In a micro servo this gear takes the drive from one pinion and hands it to the output gear, both on one axis 6.0 mm away. Heights are from its underside. All teeth have a 20° pressure angle.
- Driving pinion: 11 teeth, module 0.25, shifted outward by 0.5 module, from -0.3 to 1.6 mm.
- Output gear: 30 teeth, module 0.3, shifted inward by 0.5 module, from 1.75 to 4.25 mm.
- It turns on a fixed, hardened 1.2 mm pin, between another gear at -0.05 mm and the cover at 4.45 mm.
- Room: 10.2 mm across up to 2.85 mm, then 4.1 mm.
- Load at stall: 0.16 N m, with 104 N on the output gear's teeth. About 440 rpm, greased.
- The shop cannot grind bores under 3 mm.
- Quantity: 50,000 a year.

Centres and modules fix the teeth: 37 on the wheel and 10 on the pinion. Only 0.25 mm of height separates the wheel's top face from the output gear, so a cutter would have no room to run out between wheel and pinion. Moulding both in one piece of steel needs none, and leaves no joint to slip under 0.16 N m.

At stall the pinion's roots see an estimated 590 MPa, still to be tested, so the gear is case-hardened. The pinion's teeth are shifted outward by 0.5 module, which leaves 0.65 mm of steel between root and bore. The wheel is 1.5 mm wide. The pinion rises 2.85 mm above it and covers the output gear's full width.

The bore is reamed to 1.24 mm before hardening. Its 0.04 mm of play on the pin allows for distortion that cannot be ground away. Overall height is 4.35 mm, 0.1 mm short of the cover.

CAD program (CadQuery, mm):

```python
"""Third gear."""

import math
import cadquery as cq

STAGES = {
    3: dict(module=0.25, pinion=11, wheel=37, z=20.25, width=1.5, backlash=0.02),
    4: dict(module=0.3, pinion=10, wheel=30, z=22.0, width=2.5, backlash=0.02),
}
PRESSURE_ANGLE, SHIFT, ADDENDUM, DEDENDUM = 20.0, 0.5, 0.95, 1.25
RATIO = {n: s["wheel"] / s["pinion"] for n, s in STAGES.items()}
GEAR_TOP = {3: 24.6}  # each of the two stacks has 0.15 of end play
PIN_D = 1.2
GEAR_PLAY = 0.04
GEAR_BORE = {3: PIN_D + GEAR_PLAY}
SMALL_LEAD_IN = 0.1


def polar(r, angle):
    return r * math.cos(angle), r * math.sin(angle)


def gear_outline(module, teeth, shift, backlash=0.0):
    """Involute teeth with round roots, one of them on +X."""
    alpha, step = math.radians(PRESSURE_ANGLE), 2 * math.pi / teeth
    pitch_r = module * teeth / 2
    base_r = pitch_r * math.cos(alpha)
    tip_r = pitch_r + module * (shift + ADDENDUM)
    root_r = pitch_r + module * (shift - DEDENDUM)
    foot_r = max(base_r, root_r + 0.2 * module)
    thickness = module * (math.pi / 2 + 2 * shift * math.tan(alpha)) - backlash
    radii = [foot_r + (tip_r - foot_r) * (k / 4) ** 1.5 for k in range(5)]
    rolls = [math.acos(base_r / r) for r in radii]
    flank = [
        (r, thickness / (2 * pitch_r) + math.tan(alpha) - alpha - math.tan(roll) + roll)
        for r, roll in zip(radii, rolls)
    ]
    outline = cq.Workplane("XY").moveTo(*polar(foot_r, -flank[0][1]))
    for middle in (k * step for k in range(teeth)):
        rise = [polar(r, middle - half) for r, half in flank]
        fall = [polar(r, middle + half) for r, half in reversed(flank)]
        outline = (
            outline.spline(rise[1:], includeCurrent=True)
            .threePointArc(polar(tip_r, middle), fall[0])
            .spline(fall[1:], includeCurrent=True)
            .threePointArc(
                polar(root_r, middle + step / 2),
                polar(foot_r, middle + step - flank[0][1]),
            )
        )
    return outline.close()


def pinion_turn(n, toward):
    """The turn at which stage n's pinion meshes with its wheel, from which it lies that way."""
    pinion = STAGES[n]["pinion"]
    return (toward + 180 + 180 / pinion + toward * RATIO[n]) % (360 / pinion)


PINION_TURN = {4: pinion_turn(4, 180)}


def gear_blank(n):
    own, following = STAGES[n], STAGES[n + 1]
    wheel = gear_outline(own["module"], own["wheel"], -SHIFT, own["backlash"]).extrude(own["width"])
    pinion = (
        gear_outline(following["module"], following["pinion"], SHIFT)
        .extrude(GEAR_TOP[n] - own["z"] - own["width"])
        .rotate((0, 0, 0), (0, 0, 1), PINION_TURN[n + 1])
        .translate((0, 0, own["width"]))
    )
    return wheel.union(pinion)


blank = gear_blank(3)
bore = GEAR_BORE[3]

result = (
    blank.faces("<Z")
    .workplane(origin=(0, 0, 0))
    .cskHole(bore, bore + 2 * SMALL_LEAD_IN, 90)
)
```
